Over a delivery robot's top shelf, a steel crossbar joins two columns, and this part covers it from below, with the lower part of its front and back. Heights are from the crossbar's underside, other places from its middle. The crossbar has 4.5 mm holes 140 mm to each side, 38 mm ahead and behind, each under the M4 thread of a post that stands on the crossbar, and M4 threads facing forward at ±95 mm, height 14, ending 65.7 mm ahead. The uprights' inner faces are at ±196.5 mm; the column panels' faces, at ±193 mm, end 69 mm down. An upper shell meets it along an upturned U: top at 29 mm, 50 mm corners, legs at ±202.6 mm at the foot. A neck 50 mm wide and 25 mm high hangs under the crossbar from 18 mm ahead of the middle forward, and a driver must reach two screws in front of it, 75 mm apart. Hands may push it. 3,000 a year.

The liner is a 3 mm shell in the form of a doorway's lining. Its underside is 13 mm below the crossbar, and two short legs, flush with the column panels at ±193 mm, run down to meet them. That leaves 0.5 mm between the legs and the uprights.

Four wells rise from the underside and end in a 3 mm roof against the crossbar. Screws through them clamp the liner to steel, with their heads sunk 10 mm out of sight. Two more screws hold the front to the forward threads, which also back it up when a hand pushes.

The neck hangs lower than the underside, so a notch 54 mm wide lets it through. In the front 20 mm or so the notch widens to 94 mm, for the driver.

Front and back spread slightly toward the top, so the mould's outer half draws off downward. The two screw holes in the front lie across that draw, so they need a slide. The legs of the seam lean 3°, so the mould's halves close there without scraping. PC-ABS gives toughness where people grab.

The part in FreeCAD (millimetres):

```python
"""Arch liner. z is the height over the robot's floor, with the crossbar's underside at 1068; x and y start at the crossbar's middle, and -y is ahead."""

import math
import FreeCAD as App
import Part
from FreeCAD import Vector

SIDES = (1, -1)  # the robot's left, its right
WALL = 3  # all shells
DRAFT = 1
LONG_DRAFT = 0.7  # deep draws: front, back and legs
SHUT_OFF = 3  # where a mould's cavity slides onto its core
SEAM = 0.4  # between two shells
AXLE_Y = 30  # the crossbar's middle in the robot's own y, in which ARCH_BOSSES and NECK_END are given; the part has it at y = 0
COLUMN_TOP = 999
COLUMN_HALF = 70
COLUMN_SEAM, COLUMN_IN, PANEL_EDGE = 202, 193, 6
ARCH_SEAM = 1097
ARCH_UNDER = 1055
ARCH_SEAM_R = 50
ARCH_UNDER_R = 38
ARCH_BOSSES = [(s * 140, AXLE_Y + k * 38) for s in SIDES for k in SIDES]
FACE_SCREW_X = 95
FACE_SCREW_Z = 1082
VESA = 75
NECK_W = 50
NECK_END = 12
UPRIGHT_TOP = 1068
FAR = 600


def tan(degrees):
    return math.tan(math.radians(degrees))


def outline(corners, inset=0):
    """A wire through corners (u, v) or (u, v, radius), listed anticlockwise, and set in by inset."""
    points, edges, arcs = [Vector(c[0], c[1], 0) for c in corners], [], []
    for k, (corner, p) in enumerate(zip(corners, points)):
        a = (p - points[k - 1]).normalize()
        b = (points[(k + 1) % len(points)] - p).normalize()
        turn = math.atan2(a.cross(b).z, a.dot(b))
        inward = Vector(-a.y - b.y, a.x + b.x, 0).normalize()
        tip = p + inward * (inset / math.cos(turn / 2))
        r = max(corner[2] - inset * math.copysign(1, turn), 0) if len(corner) > 2 else 0
        run = r * abs(math.tan(turn / 2))
        arcs.append((tip - a * run, tip + inward * math.copysign(r / math.cos(turn / 2) - r, turn), tip + b * run))
    for arc, after in zip(arcs, arcs[1:] + arcs[:1]):
        if (arc[0] - arc[2]).Length > 1e-6:
            edges.append(Part.Arc(*arc).toShape())
        if (arc[2] - after[0]).Length > 1e-6:
            edges.append(Part.makeLine(arc[2], after[0]))
    return Part.Wire(edges)


def both_sides(half):
    """The corners of a symmetric outline from those of its +u half."""
    return half + [(-c[0], *c[1:]) for c in reversed(half)]


def pad(wire, axis, start, end):
    """The outline, drawn in the two other coordinates, from start to end along x or y."""
    way, turn = {
        "x": (Vector(1, 0, 0), App.Rotation(Vector(1, 1, 1), 120)),
        "y": (Vector(0, 1, 0), App.Rotation(Vector(1, 0, 0), 90)),
    }[axis]
    face = Part.Face(wire)
    face.Placement = App.Placement(way * start, turn)
    return face.extrude(way * (end - start))


def rim_edges(solid, is_wall, keep):
    """The edges that bound the faces picked by is_wall, as far as keep takes their middles."""
    return [e for f in solid.Faces if is_wall(f) for e in f.Edges if keep(e.CenterOfMass)]


def arch_front(half, top, r, low, inset=0, lean=LONG_DRAFT):
    """An upturned U that is 2 x half wide at the column's top seam."""
    x = lambda z: half - (z - COLUMN_TOP) * tan(lean)
    return outline(both_sides([(x(low), low), (x(top), top, r)]), inset)


def arch_opening(inset=0):
    """The seam between shell and liner. Its legs lean, as both moulds shut along them"""
    return pad(arch_front(COLUMN_SEAM + 0.6, ARCH_SEAM, ARCH_SEAM_R, COLUMN_TOP - 20, inset, SHUT_OFF), "y", -FAR, FAR)


def arch_liner_body(t):
    """What lies above the arch's dark underside, which looks down: it widens upward."""
    low = COLUMN_TOP - (10 if t else 0)
    half = lambda z: COLUMN_HALF - 2.2 - t + (z - COLUMN_TOP) * tan(LONG_DRAFT)
    body = pad(outline(both_sides([(half(low), low), (half(1140), 1140)])), "x", -260, 260)
    body = body.cut(pad(arch_front(COLUMN_IN, ARCH_UNDER, ARCH_UNDER_R, low - 10, -t), "y", -100, 100))
    rim = rim_edges(body, lambda f: abs(f.normalAt(0, 0).y) > 0.9, lambda p: low + 1 < p.z < 1100 and abs(p.x) < 220)
    body = body.makeFillet(PANEL_EDGE - t, rim)
    r = (8.8 + 1.4 * t) / 2
    height = UPRIGHT_TOP - WALL + t - (ARCH_UNDER - 1)
    for x, y in ARCH_BOSSES:
        body = body.cut(Part.makeCone(r, r - height * tan(DRAFT), height, Vector(x, y - AXLE_Y, ARCH_UNDER - 1)))
    return body


def neck_notch():
    """Round the neck, and wider in front, where a driver reaches the screen's upper screws"""
    wide, narrow = VESA / 2 + 9.5, NECK_W / 2 + 2
    corners = both_sides([(wide, -100), (wide, -47, 4), (narrow, -47, 3), (narrow, NECK_END - AXLE_Y + 5, 3)])
    start, end = ARCH_UNDER - 1, ARCH_SEAM + 1
    bottom = outline(corners).translated(Vector(0, 0, start))
    top = outline(corners, (end - start) * tan(SHUT_OFF)).translated(Vector(0, 0, end))
    return Part.makeLoft([bottom, top], True, True)


LINER_FACE = COLUMN_HALF - 2.2 + (FACE_SCREW_Z - COLUMN_TOP) * tan(LONG_DRAFT)


def face_screw_holes():
    return [
        Part.makeCylinder(4.5 / 2, WALL + 1 + 50, Vector(s * FACE_SCREW_X, WALL + 1 - LINER_FACE, FACE_SCREW_Z), Vector(0, -1, 0))
        for s in SIDES
    ]


liner = arch_liner_body(0)
for tool in [arch_liner_body(WALL), neck_notch(), *face_screw_holes()]:
    liner = liner.cut(tool)
liner = liner.common(arch_opening(SEAM))
for x, y in ARCH_BOSSES:
    liner = liner.cut(Part.makeCylinder(2.25, WALL, Vector(x, y - AXLE_Y, UPRIGHT_TOP - WALL)))

result = liner.removeSplitter()
Part.show(result)
```
